Base of a hand-operated tilting rotary table, bolted to a machine table in coolant. Datum: sole, middle of front edge; x right, y back, z up (mm).
- Table: 18 mm slots at 100 pitch along y, M16 bolts; align to the middle slot.
- Tilt axis: y 350, z 152. Barrel and flanges, radius 108, turn round it.
- Head level: underside ring at z 125.5; spindle boss, radius 71, at y 245 down to z 70. It swings 19 forward as it rises.
- Head upright: 400 mm platen's rim reaches z 57, behind y 414.
- Two cheeks: inner faces x ±222, feet z 22; M12 screws at (y, z) 158, 36; 186, 36; 452, 80; 10 mm dowel at 174, 62.
- Crank bush, 22 × 16: right side, y 221, z 79.8.
- M12 level-stop pin: x −61, y 20, top z 125.
- Loads: 5.2 kN down, 1.1 kN·m about the tilt axis.
- Crane-lifted by M12 eyes; 40 a year.

The base must be stiff between table and cheeks, yet hollowed for everything that swings. Grey iron GJL-300 suits that. At 40 a year I cast it from a lost foam pattern, so the rooms between the ribs need no draft or core boxes.

It is a box open below, with 10 mm walls and 9 mm ribs. The deck at 120 leaves 5.5 under the head's ring. A trough of radius 112 clears the barrel's flanges by 4, and two 12 mm holes drain it. The pocket, radius 101 at the deck and narrower below, leaves 30 round the boss there for its forward swing. Behind, the shelf drops to 48, which is 9 below the upright platen.

Each end has three bolt slots at 100 pitch in flanges that are solid to the sole, so the M16 bolts clamp 22.5 mm of iron and bend nothing. Two keyways, 310 apart, align it to the middle slot. The front bolts sit in a recess under the deck, because the level head covers them.

CAD program (CadQuery, mm):

```python
"""Base."""

import math
import cadquery as cq


def lead_angle(module, worm_d, starts=1):
    return math.degrees(math.asin(module * starts / worm_d))


def pitch_radius(module, teeth, helix):
    return module * teeth / 2 / math.cos(math.radians(helix))


PIVOT_Y, PIVOT_Z = 350, 152  # tilt axis
SPINDLE_OFFSET = 105  # spindle ahead of the tilt axis
COARSE = {4: 0.7, 5: 0.8, 6: 1, 8: 1.25, 10: 1.5, 12: 1.75, 16: 2}
EDGE_BREAK = 0.5
SEAT_EDGE = 1  # chamfer at the mouths of the eye bolts' holes
CAST_EDGE = 1.5  # a chamfer cast round a face that is milled, so that the cutter leaves no square edge
BASE_W, DECK_Z = 405, 120
BASE_L, SHELF_Z = 436, 48  # rear wall and the shelf behind the trough
BASE_WALL, BASE_RIB, CROSS_RIB_Y = 10, 9, 140
BASE_CORNER, BASE_EDGE, WING_BLEND = 12, 7, 16
TROUGH_R = 112
TROUGH_DRAIN_X, TROUGH_DRAIN_D = 150, 12  # lets coolant out
POCKET_R, POCKET_Z, POCKET_SLOPE, POCKET_BLEND, POCKET_SILL, POCKET_EDGE = 101, 62, 18, 32, 7, 5
LEDGE_Z = 22
POST_X, POST_Z = 196, 100  # rear posts for the cheek screws
RECESS_DEPTH, RECESS_END_R, RECESS_ROOF_R, RECESS_COVE, RECESS_EDGE = 40, 70, 64, 14, 5
FLANGE_Z = 28  # the bolt flanges are solid down to the sole
ROOM_BLEND, ROOM_LEAN, ROOM_LEAN_Z = 6, 12, (56, 86)
REAR_FLANGE_L, REAR_CORNER, REAR_EDGE = 35, 5, 3
SLOTS, SLOT_W, SLOT_PITCH, SLOT_IN = 3, 18, 100, 16  # for M16 bolts in 18 mm DIN 650 table slots
BOLT_SEAT_D, BOLT_SEAT_Z, BOLT_SEAT_H = 36, 22.5, 14
EYE_X, EYE_Z, EYE_SEAT_D, EYE_SEAT_DEPTH = 173, 88, 33, 1.5
REST_X = -61
REST_Y = 20
REST_D = 12
REST_LOCK_Z = 105
TENON_YS = (70, 380)
TENON_SUNK = 6
TENON_PAD, TENON_PAD_H = (34, 54), 35
KEYWAY_L, KEYWAY_CORNER, TENON_TAP_DEPTH, BASE_TAP_DEPTH, REST_HOLE_L = 35, 4.5, 14, 24, 48
PLATE_Y = 70
PLATE_PIN_HOLE = (2, 6)
TYPE_PLATE, TYPE_PLATE_Z = (45, 21, 40), 39.5  # length, height, pin centres
ORIGIN_PLATE, ORIGIN_PLATE_Z = (32, 11, 26), 23.5
CHEEK_X, RIGHT_CHEEK_T, LEFT_CHEEK_T = 222, 50, 38
REACH = CHEEK_X + RIGHT_CHEEK_T
CHEEK_R = 110
CHEEK_FRONT_R = 600
CHEEK_FRONT_ANGLE = 135
CHEEK_REAR_ANGLE = 7
CHEEK_SCREWS = [(-192, -116), (-164, -116), (102, -72)]
CHEEK_DOWEL, DOWEL_D, DOWEL_L = (-176, -90), 10, 30
SECTOR_M = 2.5
SECTOR_TEETH = 72
TILT_WORM_D = 29
STAGE_M = 1.75
STAGE_TEETH = 20
STAGE_STARTS = 4
STAGE_SHIFT = 0.3
CRANK_WORM_D = 28
SECTOR_HELIX, STAGE_HELIX = lead_angle(SECTOR_M, TILT_WORM_D), lead_angle(STAGE_M, CRANK_WORM_D, STAGE_STARTS)
SECTOR_R, STAGE_R = pitch_radius(SECTOR_M, SECTOR_TEETH, SECTOR_HELIX), pitch_radius(STAGE_M, STAGE_TEETH, STAGE_HELIX) + STAGE_SHIFT * STAGE_M
TILT_WORM_Z = PIVOT_Z - SECTOR_R - TILT_WORM_D / 2
CRANK_Y = 221
CRANK_Z = TILT_WORM_Z + STAGE_R + CRANK_WORM_D / 2
CRANK_BUSH_D = 22
CRANK_BUSH_L = 16
HEAD_UNDER = -22
BUTTON_H = 5


def polar(r, angle):
    return r * math.cos(math.radians(angle)), r * math.sin(math.radians(angle))


def facing(origin, z):
    """A place whose z points along z."""
    return cq.Plane(origin, normal=z)


FRONT_EYES = [facing((side * EYE_X, EYE_SEAT_DEPTH, EYE_Z), (0, -1, 0)) for side in (-1, 1)]
CHEEK_SCREW_PLACES = [facing((side * CHEEK_X, PIVOT_Y + y, PIVOT_Z + z), (side, 0, 0)) for side in (1, -1) for y, z in CHEEK_SCREWS]
CHEEK_DOWEL_PLACES = [facing((side * CHEEK_X, PIVOT_Y + CHEEK_DOWEL[0], PIVOT_Z + CHEEK_DOWEL[1]), (side, 0, 0)) for side in (1, -1)]
CRANK_BUSH_PLACE = facing((CHEEK_X, CRANK_Y, CRANK_Z), (1, 0, 0))
PLATE_PINS = [
    facing((BASE_W / 2, PLATE_Y + side * plate[2] / 2, z), (1, 0, 0))
    for plate, z in ((TYPE_PLATE, TYPE_PLATE_Z), (ORIGIN_PLATE, ORIGIN_PLATE_Z))
    for side in (-1, 1)
]
TROUGH_DRAINS = [facing((side * TROUGH_DRAIN_X, PIVOT_Y, PIVOT_Z - TROUGH_R), (0, 0, 1)) for side in (-1, 1)]
TENONS = [facing((0, y, TENON_SUNK), (0, 0, -1)) for y in TENON_YS]
REST_TOP = facing((REST_X, REST_Y, PIVOT_Z + HEAD_UNDER - BUTTON_H), (0, 0, 1))
REST_LOCK = facing((REST_X, REST_Y - REST_D / 2, REST_LOCK_Z), (0, -1, 0))


def holes(places, d, depth, above=0):
    """Holes that run down the z of each place, from above over it."""
    return cq.Workplane(
        obj=cq.Compound.makeCompound(
            [cq.Solid.makeCylinder(d / 2, depth + above, place.origin + place.zDir * above, place.zDir * -1) for place in places]
        )
    )


def core_size(d):
    return round(d - COARSE[d], 1)


def tap(body, places, d, depth):
    """Tapped holes; the core hole runs three pitches on, and in the rear posts it comes out."""
    return body.cut(holes(places, d, depth)).cut(holes(places, core_size(d), depth + 3 * COARSE[d]))


def lead_in(body, place, d, length, angle):
    """A chamfer at a bore's mouth."""
    mouth = d / 2 + length * math.tan(math.radians(angle))
    return body.cut(cq.Solid.makeCone(mouth, d / 2, length, place.origin, place.zDir * -1))


def cut_and_break(body, tool):
    """Cuts the tool out and breaks the edges where it comes through the body's faces."""
    solids = cq.Compound.makeCompound(tool.vals())
    corners = cq.Compound.makeCompound(solids.Edges())

    def is_rim(edge):
        middle = cq.Vertex.makeVertex(*edge.positionAt(0.5).toTuple())
        return middle.distance(solids) < 1e-3 < middle.distance(corners)

    return body.cut(tool).edges().filter(is_rim).chamfer(EDGE_BREAK)


def cheek_outline():
    """The cheeks' side view about the tilt axis, carried down to the sole."""
    centre = polar(CHEEK_R - CHEEK_FRONT_R, CHEEK_FRONT_ANGLE)
    toe = (centre[0] - math.sqrt(CHEEK_FRONT_R**2 - (PIVOT_Z + centre[1]) ** 2), -PIVOT_Z)
    brow, nape = polar(CHEEK_R, CHEEK_FRONT_ANGLE), polar(CHEEK_R, CHEEK_REAR_ANGLE)
    heel = (nape[0] + (nape[1] + PIVOT_Z) * math.tan(math.radians(CHEEK_REAR_ANGLE)), -PIVOT_Z)
    bulge = polar(CHEEK_FRONT_R, CHEEK_FRONT_ANGLE + 10)
    return (
        cq.Workplane("YZ", origin=(-CHEEK_X - LEFT_CHEEK_T, PIVOT_Y, PIVOT_Z))
        .moveTo(*toe)
        .threePointArc((centre[0] + bulge[0], centre[1] + bulge[1]), brow)
        .threePointArc((0, CHEEK_R), nape)
        .lineTo(*heel)
        .close()
    )


def recess_section(x):
    """The section of the bolt recess, at x."""
    mouth = RECESS_END_R - RECESS_DEPTH
    cove_y, roof_y, z = RECESS_END_R - RECESS_COVE, RECESS_END_R - RECESS_ROOF_R, FLANGE_Z + RECESS_COVE
    cove_mid = polar(RECESS_COVE, -45)
    roof_mid, roof_end = polar(RECESS_ROOF_R, 75 / 2), polar(RECESS_ROOF_R, 75)
    return (
        cq.Workplane("YZ", origin=(x, -mouth, 0))
        .moveTo(0, FLANGE_Z)
        .lineTo(cove_y, FLANGE_Z)
        .threePointArc((cove_y + cove_mid[0], z + cove_mid[1]), (RECESS_END_R, z))
        .threePointArc((roof_y + roof_mid[0], z + roof_mid[1]), (roof_y + roof_end[0], z + roof_end[1]))
        .lineTo(0, z + roof_end[1])
        .close()
    )


def bolt_recess():
    """The hollow over the front bolt flange: a coved back that swings out at both ends."""
    recess = recess_section(-SLOT_PITCH).extrude(2 * SLOT_PITCH)
    for side in (-1, 1):
        recess = recess.union(recess_section(side * SLOT_PITCH).revolve(90, (0, 0, 0), (0, -side, 0)))
    return recess


def spindle_pocket(wall=0):
    """The bowl in the deck that takes the spindle boss; with a wall, its underside."""
    slope, floor = math.tan(math.radians(POCKET_SLOPE)), POCKET_Z - wall
    low, high = (POCKET_R + wall * math.hypot(1, slope) + (z - DECK_Z) * slope for z in (floor, PIVOT_Z))
    return (
        cq.Workplane("YZ", origin=(0, PIVOT_Y - SPINDLE_OFFSET, 0))
        .polyline([(0, floor), (low, floor), (high, PIVOT_Z), (0, PIVOT_Z)])
        .close()
        .revolve()
        .faces("<Z")
        .edges("%CIRCLE")
        .fillet(POCKET_BLEND + wall)
    )


def trough(r):
    """A cylinder along the tilt axis."""
    return cq.Workplane("YZ", origin=(-REACH, PIVOT_Y, PIVOT_Z)).circle(r).extrude(2 * REACH)


def base_rooms():
    """The cells between the ribs, open to the sole."""
    front, rear = RECESS_DEPTH + BASE_WALL, BASE_L - REAR_FLANGE_L - BASE_WALL
    under, roof, rib = -BASE_WALL, DECK_Z - BASE_WALL, BASE_RIB / 2
    rooms = (
        cq.Workplane("YZ", origin=(rib, 0, 0))
        .polyline([(front, under), (rear, under), (rear, roof), (front - ROOM_LEAN, roof), (front - ROOM_LEAN, ROOM_LEAN_Z[1]), (front, ROOM_LEAN_Z[0])])
        .close()
        .extrude(BASE_W / 2 - BASE_WALL - rib)
        .cut(cq.Workplane("XY", origin=(0, CROSS_RIB_Y, 0)).box(BASE_W, BASE_RIB, 2 * DECK_Z))
        .cut(trough(TROUGH_R + BASE_WALL))
        .edges()
        .fillet(ROOM_BLEND)
        .mirror("YZ", union=True)
    )
    # pads for the locating keys
    pads = (
        cq.Workplane("XY", origin=(0, 0, under))
        .pushPoints([(0, y) for y in TENON_YS])
        .rect(*TENON_PAD)
        .extrude(TENON_PAD_H - under)
        .edges("|Z")
        .fillet(ROOM_BLEND)
    )
    return rooms.cut(spindle_pocket(BASE_WALL)).cut(pads)


def base_casting():
    """The base as cast."""
    # the wings follow the cheeks
    wings = (
        cheek_outline()
        .extrude(2 * CHEEK_X + LEFT_CHEEK_T + RIGHT_CHEEK_T)
        .intersect(cq.Workplane("XY").box(2 * REACH, 2 * PIVOT_Y, DECK_Z, centered=(True, False, False)))
    )
    base = (
        cq.Workplane("XY")
        .box(BASE_W, BASE_L, DECK_Z, centered=(True, False, False))
        .edges("|Z and <Y")
        .fillet(BASE_CORNER)
        .union(wings)
    )
    base = base.edges("%CIRCLE").filter(lambda e: abs(abs(e.Center().x) - BASE_W / 2) < 0.1).fillet(WING_BLEND)
    base = base.faces(">Z").edges().filter(lambda e: e.Center().y < CRANK_Y).fillet(BASE_EDGE)
    # ledges and upright seats for the cheeks
    base = base.cut(
        cq.Workplane("XY", origin=(0, PIVOT_Y, LEDGE_Z))
        .pushPoints([(-REACH, 0), (REACH, 0)])
        .box(2 * RIGHT_CHEEK_T, 2 * PIVOT_Y, DECK_Z, centered=(True, True, False))
    )
    # the rear is cut down for the upright platen
    for half, y, z in ((REACH, PIVOT_Y, POST_Z), (POST_X, PIVOT_Y, SHELF_Z), (SLOT_PITCH + BOLT_SEAT_D, BASE_L - REAR_FLANGE_L, FLANGE_Z)):
        base = base.cut(
            cq.Workplane("XY", origin=(0, y, z))
            .box(2 * half, 2 * CHEEK_R, PIVOT_Z - z, centered=(True, False, False))
            .edges("|Y and <Z")
            .fillet(REAR_CORNER)
        )
    base = base.cut(
        cq.Workplane("XY", origin=(0, BASE_L, 0))
        .box(2 * POST_X, BASE_L, DECK_Z, centered=(True, False, False))
        .edges("|Z and <Y")
        .fillet(REAR_CORNER)
    )
    # trough for the barrel, bowl for the spindle boss
    base = base.cut(trough(TROUGH_R))
    base = base.edges("|X").filter(lambda e: abs(e.Center().z - POST_Z) < 1).fillet(REAR_EDGE)
    base = base.cut(spindle_pocket())
    base = (
        base.edges()
        .filter(lambda e: abs(e.Center().x) < POCKET_R and PIVOT_Y - SPINDLE_OFFSET < e.Center().y < PIVOT_Y and e.Center().z < DECK_Z - 1)
        .fillet(POCKET_SILL)
    )
    base = (
        base.faces(">Z")
        .edges()
        .filter(lambda e: abs(e.Center().x) < EYE_X and RECESS_DEPTH < e.Center().y < PIVOT_Y)
        .fillet(POCKET_EDGE)
    )
    base = base.cut(bolt_recess())
    base = base.newObject(base.faces("<Y").val().innerWires()[0].Edges()).fillet(RECESS_EDGE)
    base = base.cut(base_rooms())
    base = base.faces("<Z").edges().chamfer(CAST_EDGE)
    return (
        base.faces("|X")
        .filter(lambda f: abs(abs(f.Center().x) - CHEEK_X) < 0.1)
        .edges()
        .filter(lambda e: e.Center().z > LEDGE_Z + 1)
        .chamfer(CAST_EDGE)
    )


base = base_casting()
# bolt slots with their spot faces
for width, z, height in ((BOLT_SEAT_D, BOLT_SEAT_Z, BOLT_SEAT_H), (SLOT_W, -1, FLANGE_Z)):
    slots = (
        cq.Workplane("XY", origin=(0, BASE_L / 2, z))
        .rarray(SLOT_PITCH, BASE_L, SLOTS, 2)
        .slot2D(2 * SLOT_IN + width, width, 90)
        .extrude(height)
    )
    base = cut_and_break(base, slots)
base = cut_and_break(base, holes(FRONT_EYES, EYE_SEAT_D, 0, 3))
base = tap(base, FRONT_EYES + CHEEK_SCREW_PLACES, 12, BASE_TAP_DEPTH)
for eye in FRONT_EYES:
    base = lead_in(base, eye, 12, SEAT_EDGE, 45)
base = base.cut(holes(CHEEK_DOWEL_PLACES, DOWEL_D, DOWEL_L / 2))
base = base.cut(holes([CRANK_BUSH_PLACE], CRANK_BUSH_D, CRANK_BUSH_L))
base = base.cut(holes([REST_TOP], REST_D, REST_HOLE_L))
base = base.cut(holes([REST_LOCK], 8, REST_D / 2, REST_Y))
keyways = (
    cq.Workplane("XY")
    .pushPoints([(0, y) for y in TENON_YS])
    .rect(SLOT_W, KEYWAY_L)
    .extrude(TENON_SUNK)
    .edges("|Z")
    .fillet(KEYWAY_CORNER)
)
base = base.cut(keyways)
base = tap(base, TENONS, 6, TENON_TAP_DEPTH)
base = base.cut(holes(PLATE_PINS, *PLATE_PIN_HOLE))
base = base.cut(holes(TROUGH_DRAINS, TROUGH_DRAIN_D, 2 * BASE_WALL, 1))

result = base
```
